720,000 of these are needed a year: 120 make up the 42 mm iron core of one servo motor's rotor.

The core carries sixteen flat-backed magnets, 20 mm wide, 20.7 long and 4 thick, in two rows of eight, one row on each half of the length. Their crowns must come to 30 mm from the axis. They are glued, and must be placed by the core itself while the glue sets.

The shaft is 27.96 mm in diameter, with a key 8 mm wide that stands 3 mm proud of a 28 mm circle. One key runs through both halves. Peak torque is 14.3 N m, top speed 4,500 rpm.

Round the rotor stand twelve stator teeth. The shaft must turn smoothly at low speed, so the pull of the magnets toward the teeth has to cancel between the two rows.

Twelve teeth and eight poles pull in a pattern that repeats every 360 / 24 = 15 degrees. Two rows set 7.5 degrees apart cancel it. Two different sheets would do this, but need two dies.

Instead, the flats stand 3.75 degrees off the keyway. Sheets turned over show them 3.75 degrees off the other way, so half the stack is flipped and one die makes everything. At this volume each sheet is stamped at one stroke from 0.35 mm electrical steel, 42 / 120.

The outline is an octagon with flats 26 mm from the axis, which puts the 4 mm magnets at 30. Ridges 0.6 mm high stand between the flats and leave 20.1 mm for each 20 mm magnet, so no jig is needed.

The 28 mm bore has a keyway 8.02 mm wide reaching 17.3 mm from the axis. That leaves about 8.5 mm of iron between keyway and magnet for the flux.

The part in FreeCAD (millimetres):

```python
"""Rotor sheet. Its flats stand half the offset from the keyway: the sheets of the rear row are turned over."""

import math

import FreeCAD as App
import Part
from FreeCAD import Vector

GRIP = 0.02
STACK_X, STACK_L, SHEETS = 28, 42, 120
SHEET_T = STACK_L / SHEETS
POLES, CORE_AF, CORE_BORE, ROW_OFFSET = 8, 52, 28, 7.5
MAGNET_W = 20
RIDGE_H, MAGNET_PLAY = 0.6, 0.1  # ridges between the flats place the magnets
CORE_KEY = (8, 7, 40, 4, 3.3, STACK_X + STACK_L / 2)


def keyed_bore(d, key):
    """A bore with its keyway at the top."""
    r = d / 2
    x = (key[0] + GRIP) / 2
    y = math.sqrt(r**2 - x**2)
    top = r + key[4]
    arc = Part.Arc(Vector(-x, y, 0), Vector(0, -r, 0), Vector(x, y, 0)).toShape()
    keyway = Part.makePolygon([Vector(x, y, 0), Vector(x, top, 0), Vector(-x, top, 0), Vector(-x, y, 0)])
    return Part.Face(Part.Wire([arc] + keyway.Edges))


flat = CORE_AF / 2
ridge = flat + RIDGE_H
half_w = (MAGNET_W + MAGNET_PLAY) / 2
corner = ridge * math.tan(math.pi / POLES)

# one flat with its ridges, repeated around the axis
side = [
    Vector(ridge, -half_w, 0),
    Vector(flat, -half_w, 0),
    Vector(flat, half_w, 0),
    Vector(ridge, half_w, 0),
    Vector(ridge, corner, 0),
]
points = []
for i in range(POLES):
    turn = App.Rotation(Vector(0, 0, 1), ROW_OFFSET / 2 + i * 360 / POLES)
    points += [turn.multVec(p) for p in side]
outline = Part.Face(Part.makePolygon(points + [points[0]]))

thickness = Vector(0, 0, SHEET_T)
result = outline.extrude(thickness).cut(keyed_bore(CORE_BORE, CORE_KEY).extrude(thickness))
Part.show(result)
```
